Under each edge of a robot truck's bonnet, something must hold the front end of a removable side panel.

Datum: the edge where the bonnet's underside would meet the panel's inner face.
- Bonnet, 1.6 mm thick: M3 holes 7 and 17 mm inboard. The fixings there stay in place for good.
- Panel, 1.6 mm thick: M3 holes 7, 17 and 27 mm below the bonnet's underside. Any one of them may be used.
- The panel comes off from outside with a screwdriver alone, and no nut may drop.
- A hand may push or pull the panel with 10 N at the screw, and nothing may stay bent.

Pupils bolt it on with standard M3 hardware, whose nuts are 2.4 mm high. We need 6,000 a year for dry indoor use.

The panel's screw needs a fixed thread, so the hanging leg carries an M3 clinch nut in a 4.22 mm hole. I place it at 17 mm. At 7 mm the nut's 6.3 mm flange would start only 0.5 mm below the bonnet's own nut, where the spanner turns; at 27 mm the lever, and with it the stress, would grow by more than half.

The upper leg takes both bonnet holes, so it can't turn. A 10 N pull at 17 mm gives 170 N mm. At the first bonnet hole 6.8 mm of the 10 mm width is left, which makes 150 MPa in 1 mm sheet. The softest DC01 starts to yield about there, so this is to be tested.

It is stamped and bent with a 0.5 mm inner radius, then nickel plated. The upper leg is 21.5 mm long, 4.5 mm past the last hole. That would be 0.3 mm too little for the clinch nut, which needs 4.8 mm from its centre to any edge, or the edge may bulge as the nut is pressed in. So the hanging leg is 22 mm long, and the nut has 5 mm to its end, as to both sides.

The part in CadQuery (millimetres):

```python
"""Bonnet bracket. An angle bracket whose foot takes a clinch nut.

The outer corner is the origin, and lies on the brief's datum edge. The foot is the hanging leg: +x points down the panel, and +z inboard under the bonnet.
"""

import cadquery as cq

HOLE = 3.2  # clears M3
SHEET_T = 1
BEND_RATIO = 0.5  # inner radius to thickness
BRACKET_W = 10
BRACKET_END = 4.5  # last hole to the end of the upper leg
BRACKET_R = 1
ANGLE_HOLES = (7, 12, 17)
CLINCH_HOLE = 4.22
CLINCH_END = 5  # clinch nut's centre to the end of the hanging leg; the nut needs 4.8
near_hole, _, far_hole = ANGLE_HOLES
width = BRACKET_W
foot_holes = [far_hole]
leg_holes = [near_hole, far_hole]
sheet = SHEET_T
foot_d = CLINCH_HOLE

outer_r = (1 + BEND_RATIO) * sheet
foot_end = foot_holes[-1] + CLINCH_END
leg_end = leg_holes[-1] + BRACKET_END

strip = (
    cq.Workplane("XZ")
    .moveTo(foot_end, 0)
    .lineTo(outer_r, 0)
    .tangentArcPoint((0, outer_r), relative=False)
    .lineTo(0, leg_end)
    .lineTo(sheet, leg_end)
    .lineTo(sheet, outer_r)
    .tangentArcPoint((outer_r, sheet), relative=False)
    .lineTo(foot_end, sheet)
    .close()
    .extrude(width / 2, both=True)
)
strip = strip.faces(">X").edges("|Z").fillet(BRACKET_R)
strip = strip.faces(">Z").edges("|X").fillet(BRACKET_R)

foot_cut = cq.Workplane("XY").pushPoints([(h, 0) for h in foot_holes]).circle(foot_d / 2).extrude(sheet)
leg_cut = cq.Workplane("YZ").pushPoints([(0, h) for h in leg_holes]).circle(HOLE / 2).extrude(sheet)

result = strip.cut(foot_cut).cut(leg_cut)
```
